The back half of a desk robot's head, which hangs by one side on a pivot. Datum: pivot axis at mid-head; x along the pivot, y up, z out of the face, mm.

- Glass: 112.6 × 83.6 × 1, corners 13.3, centred at y 10, front at z 8. Its frame has four screw bosses at x ±37, y −15 and 35, ending at z −3.
- Pivot: an 8 mm pin from −x in two bushes, 9.4 across, at x −66.7 to −55. The arm begins at x −69.7. A wave washer, 9.8 across, and a snap ring hold the pin at the housing's inner end, x −53.8.
- Stops: two opposite lugs on the pin, radius 5.85–7.35, 22° wide, reaching x −67.3. At mid-travel they stand straight above and below the pin, along y. The head turns 40°, plus 2° at each end.
- Tilt servo: 8 thick, screw lugs at z 1, (−22.2, −7.8) and (−22.2, 21.3).
- Inside the back: a radio module at (19, 14.5), which needs a recess of 27 × 20 × 0.3, and a sleeved lead, 2.2 thick, to be gripped at (−30, 28.6).

Loads: 50 N down on the top edge at x 0, and up to 2.65 N m on the stops. Electronics inside need air. 20,000 a year.

PC-ABS is tough and gives a good visible skin, and injection moulding makes shell and neck in one. The shell is 115 × 86 mm with a 1.8 mm wall. Its thin rim leaves a 1 mm lip round the glass, and the back tapers behind it.

A slide from the side forms the bore for both bushes. The neck round it is 18 × 12 mm and flares into the rim, because all the head's load leaves there: the inner bush takes 50 × 63.8 / 5.85 = 545 N.

Two curved slots in the neck's end take the pin's lugs. They span 66°: 40° of travel, 4° beyond it and the lug's own 22°. At 2.65 N m each lug presses with 200 N on 3.3 mm², or 61 MPa. That is about the yield of PC-ABS, so this is the weak spot and must be tested.

Bosses carry the servo and take the frame's screws from behind, with heads sunk in the back. Eleven narrow slots let warm air out.

CAD program (FreeCAD, mm):

```python
"""Head shell."""

import FreeCAD as App
import Part
from FreeCAD import Vector
from math import atan2, cos, degrees, radians, sin, tan

HEAD_RANGE = (-7, 33)
SKIN = 1.8
DRAFT, OUTER_DRAFT = 0.6, 1.5
PILOT, CLEAR, BOSS = 1.6, 2.3, 4.5
HEAD_SOCKETS = {"supply": (-23, 28.6), "link": (-23, 34.6), "servo": (-12, -11), "display": (6, -16), "camera": (0, 39)}
RADIO_PLACE = (19, 14.5)
NECK_W, NECK_T, NECK_CORNER, NECK_END = 18, 12, 4.5, 69.5
FLARE_START, FLARE_L, FLARE_SPREAD, FLARE_ANGLES = 62, 4.8, 6, range(0, 76, 15)
NECK_ROOT = (-44, 10.5, 3, 2)  # where the neck runs out in the back: x, half width, height, radius
STUB_D = 8
BUSH_D = 9.4
BUSH_SEAT = 55
HOUSING_END = 53.8
NECK_ROOM_END = 39.5
WAVE_WASHER = (8.2, 9.8, 0.5)
HEAD_OVERTRAVEL, NECK_LUG_R, NECK_LUG_HALF, NECK_LUG_TIP = 2, (5.85, 7.35), 11, 67.3
TILT_SERVO_TOP = -29.7
TILT_SERVO_SCREWS, TILT_LUG_Z = [(TILT_SERVO_TOP + 7.5, y) for y in (-7.8, 21.3)], 1
HEAD_W, HEAD_H, HEAD_CORNER, HEAD_Y = 115, 86, 14.5, 10
FACE_Z, RIM_Z, HEAD_LIP = 8, 3.5, 1
BACK_Z, BACK_INSET = -6.4, 12
GLASS_T = 1
TAPE_T = 0.5
LEDGE_Z = FACE_Z - GLASS_T - TAPE_T
HEAD_SCREWS, HEAD_SCREW_SEAT, HEAD_BOSS_Z = [(x, y) for x in (-37, 37) for y in (-15, 35)], -4.4, -3


def lean(height, angle=DRAFT):
    """How far a drafted wall leans over its height."""
    return abs(height) * tan(radians(angle))


def level(z):
    return App.Placement(Vector(0, 0, z), App.Rotation())


def across(x):
    """The plane across X, with its own x along Y and its own y along Z."""
    return App.Placement(Vector(x, 0, 0), App.Rotation(Vector(1, 1, 1), 120))


def outline(corners, plane):
    """A closed wire through corners (x, y) or (x, y, radius)."""
    points = [Vector(c[0], c[1], 0) for c in corners]
    bends = []
    for i, corner in enumerate(corners):
        radius = corner[2] if len(corner) > 2 else 0
        point = points[i]
        before = (points[i - 1] - point).normalize()
        after = (points[(i + 1) % len(points)] - point).normalize()
        half = before.getAngle(after) / 2
        start = point + before * (radius / tan(half))
        middle = point + (before + after).normalize() * (radius / sin(half) - radius) if radius else point
        end = point + after * (radius / tan(half))
        bends.append((radius, start, middle, end))
    edges = []
    for i, (radius, start, middle, end) in enumerate(bends):
        edges.append(Part.LineSegment(bends[i - 1][3], start).toShape())
        if radius:
            edges.append(Part.Arc(start, middle, end).toShape())
    wire = Part.Wire(edges)
    wire.Placement = plane
    return wire


def rectangle(length, width, corner, z, y=0):
    """A level rectangle with rounded or sharp corners."""
    a, b = length / 2, width / 2
    return outline([(-a, y - b, corner), (a, y - b, corner), (a, y + b, corner), (-a, y + b, corner)], level(z))


def turn(corners, at, arc=360):
    """Revolves an outline of (radius, z) about Z."""
    face = Part.Face(outline(corners, App.Placement(Vector(), App.Rotation(Vector(1, 0, 0), 90))))
    return face.revolve(Vector(0, 0, 0), Vector(0, 0, 1), arc).transformed(at.toMatrix())


def peg(places, d, root, tip, draft=DRAFT):
    """Round bosses or holes along Z, d across at the tip and drafted from the root."""
    r, base, way = d / 2, Vector(0, 0, root), Vector(0, 0, tip - root)
    height = abs(tip - root)
    if draft:
        one = Part.makeCone(r + lean(height, draft), r, height, base, way)
    else:
        one = Part.makeCylinder(r, height, base, way)
    return [one.translated(Vector(x, y, 0)) for x, y in places]


def hole(places, d, mouth, floor):
    return peg(places, d, mouth, floor, 0)


def pilot(places, mouth, floor):
    """Cored holes in which the screws form their threads."""
    return peg(places, PILOT - lean(floor - mouth), mouth, floor)


def pad(places, length, width, corner, root, tip, at=App.Placement()):
    """Blocks, ribs or pockets along Z, length by width at the tip and drafted from the root."""
    more = lean(tip - root)
    one = Part.makeLoft([
        rectangle(length + 2 * more, width + 2 * more, corner + more if corner else 0, root),
        rectangle(length, width, corner, tip),
    ], True, True)
    return [one.transformed((at * App.Placement(Vector(x, y, 0), App.Rotation())).toMatrix()) for x, y in places]


NECK_IN_HEAD = App.Placement(Vector(0, 0, 0), App.Rotation(Vector(0, 1, 0), -90))
MID_TILT = sum(HEAD_RANGE) / 2
BACK_SLOPE = degrees(atan2(BACK_INSET, RIM_Z - BACK_Z))


def edges_at(shape, z):
    return [e for e in shape.Edges if abs(e.CenterOfMass.z - z) < 0.01]


def head_body(inset=0, top=FACE_Z):
    """The head's skin, or what lies that far inside it: a thin rim, and a back that tapers behind it."""
    knee = RIM_Z + inset * tan(radians(BACK_SLOPE / 2))
    back = BACK_Z + inset
    length, width, corner = HEAD_W - 2 * inset - 0.2, HEAD_H - 2 * inset - 0.2, HEAD_CORNER - inset - 0.1
    sections = []
    for z, more in ((top, lean(top - knee, OUTER_DRAFT)), (knee, 0), (back, -lean(knee - back, BACK_SLOPE))):
        sections.append(rectangle(length + 2 * more, width + 2 * more, corner + more, z, HEAD_Y))
    head = Part.makeLoft(sections, True, True)
    head = head.makeFillet(5 - inset, edges_at(head, back))
    return head.makeFillet(2.6 - inset, edges_at(head, knee))


def neck_section(x, front_half=NECK_W / 2, front=NECK_T / 2, front_corner=NECK_CORNER):
    """The neck across X: its back stays as it is, while its front may spread toward the rim."""
    more = lean(x + NECK_END)
    back = [(side * (NECK_W / 2 + more), -NECK_T / 2 - more, NECK_CORNER) for side in (-1, 1)]
    return outline(back + [(side * (front_half + more), front + more, front_corner) for side in (1, -1)], across(x))


def neck_flare(angle):
    """A section of the blend from the neck into the rim, at that angle along its arc."""
    spread = (1 - cos(radians(angle))) / (1 - cos(radians(FLARE_ANGLES[-1])))
    x = -FLARE_START + FLARE_L * sin(radians(angle)) / sin(radians(FLARE_ANGLES[-1]))
    return neck_section(x, NECK_W / 2 + FLARE_SPREAD * spread, NECK_T / 2 + 1.3 * spread, NECK_CORNER - 2.3 * spread)


def neck_room(x0, x1, half, floor):
    corners = [(-half, floor, 2.7), (half, floor, 2.7), (half + 1, FACE_Z), (-half - 1, FACE_Z)]
    return Part.Face(outline(corners, across(x0))).extrude(Vector(x1 - x0, 0, 0))


lip_size = (HEAD_W - 2 * HEAD_LIP, HEAD_H - 2 * HEAD_LIP, HEAD_CORNER - HEAD_LIP)
inner, outer, swing = NECK_LUG_R[0] - 0.2, NECK_LUG_R[1] + 0.25, HEAD_RANGE[1] - MID_TILT + HEAD_OVERTRAVEL + NECK_LUG_HALF

shell = head_body()
shell = shell.makeFillet(0.4, edges_at(shell, FACE_Z))
shell = shell.fuse(Part.makeLoft([neck_section(-NECK_END), neck_flare(0)], True, True))
shell = shell.fuse(Part.makeLoft([neck_flare(angle) for angle in FLARE_ANGLES], True, False, False, 8))
shell = shell.fuse(Part.makeLoft([neck_flare(FLARE_ANGLES[-1]), neck_section(*NECK_ROOT)], True, True))
shell = shell.removeSplitter()
shell = shell.cut(head_body(SKIN, FACE_Z + 1))
shell = shell.fuse(pad([(-HOUSING_END - 1.5, 0)], 3, BUSH_D + 2 * SKIN - 0.2, 0, -1, LEDGE_Z - 0.2)).removeSplitter()  # bush housing
shell = shell.cut(neck_room(-HOUSING_END, -NECK_ROOM_END, 6.6, -WAVE_WASHER[1] / 2 - 0.1))
shell = shell.cut(pad([(0, HEAD_Y)], *lip_size, FACE_Z + 1, LEDGE_Z))
shell = shell.cut(turn([(0, NECK_END), (BUSH_D / 2 + 0.2, NECK_END), (BUSH_D / 2, NECK_END - 0.4), (BUSH_D / 2, BUSH_SEAT), (STUB_D / 2 + 0.25, BUSH_SEAT),
                        (STUB_D / 2 + 0.25, HOUSING_END - 1), (0, HOUSING_END - 1)], NECK_IN_HEAD))
for angle in (90, 270):  # the ends of these slots stop the stub's lugs
    start = App.Placement(Vector(0, 0, 0), App.Rotation(Vector(0, 0, 1), angle - swing))
    shell = shell.cut(turn([(inner, NECK_END), (inner + 0.03, NECK_LUG_TIP - 0.5), (outer - 0.03, NECK_LUG_TIP - 0.5), (outer, NECK_END)],
                           NECK_IN_HEAD * start, 2 * swing))
shell = shell.cut(pad([(0, y) for y in (-6.65, 6.65)], 3.2, 1.2, 0.55, NECK_LUG_TIP, HEAD_W / 2 + 1, NECK_IN_HEAD))  # coring
shell = shell.fuse(peg(TILT_SERVO_SCREWS, BOSS - 0.2, BACK_Z + 1, TILT_LUG_Z)).removeSplitter()
shell = shell.cut(pilot(TILT_SERVO_SCREWS, TILT_LUG_Z, BACK_Z + SKIN))
shell = shell.cut(pad([RADIO_PLACE], 27, 20, 1, BACK_Z + SKIN + 0.1, BACK_Z + SKIN - 0.3))  # room for the radio module
shell = shell.fuse(peg([(-30, HEAD_SOCKETS["supply"][1] + side * 2) for side in (-1, 1)], 2, BACK_Z + 1, 0))  # grip for the sleeved lead
shell = shell.fuse(peg(HEAD_SCREWS, 6.8, BACK_Z + 1, HEAD_BOSS_Z)).removeSplitter()
shell = shell.cut(peg(HEAD_SCREWS, 4.4, BACK_Z, HEAD_SCREW_SEAT, 1))
shell = shell.cut(hole(HEAD_SCREWS, CLEAR, HEAD_SCREW_SEAT, HEAD_BOSS_Z))
shell = shell.cut(pad([(3 * k + 6, 12) for k in range(-5, 6)], 1.2, 14, 0.55, BACK_Z + SKIN + 0.1, BACK_Z - 0.1))  # vents

result = shell
Part.show(result)
```
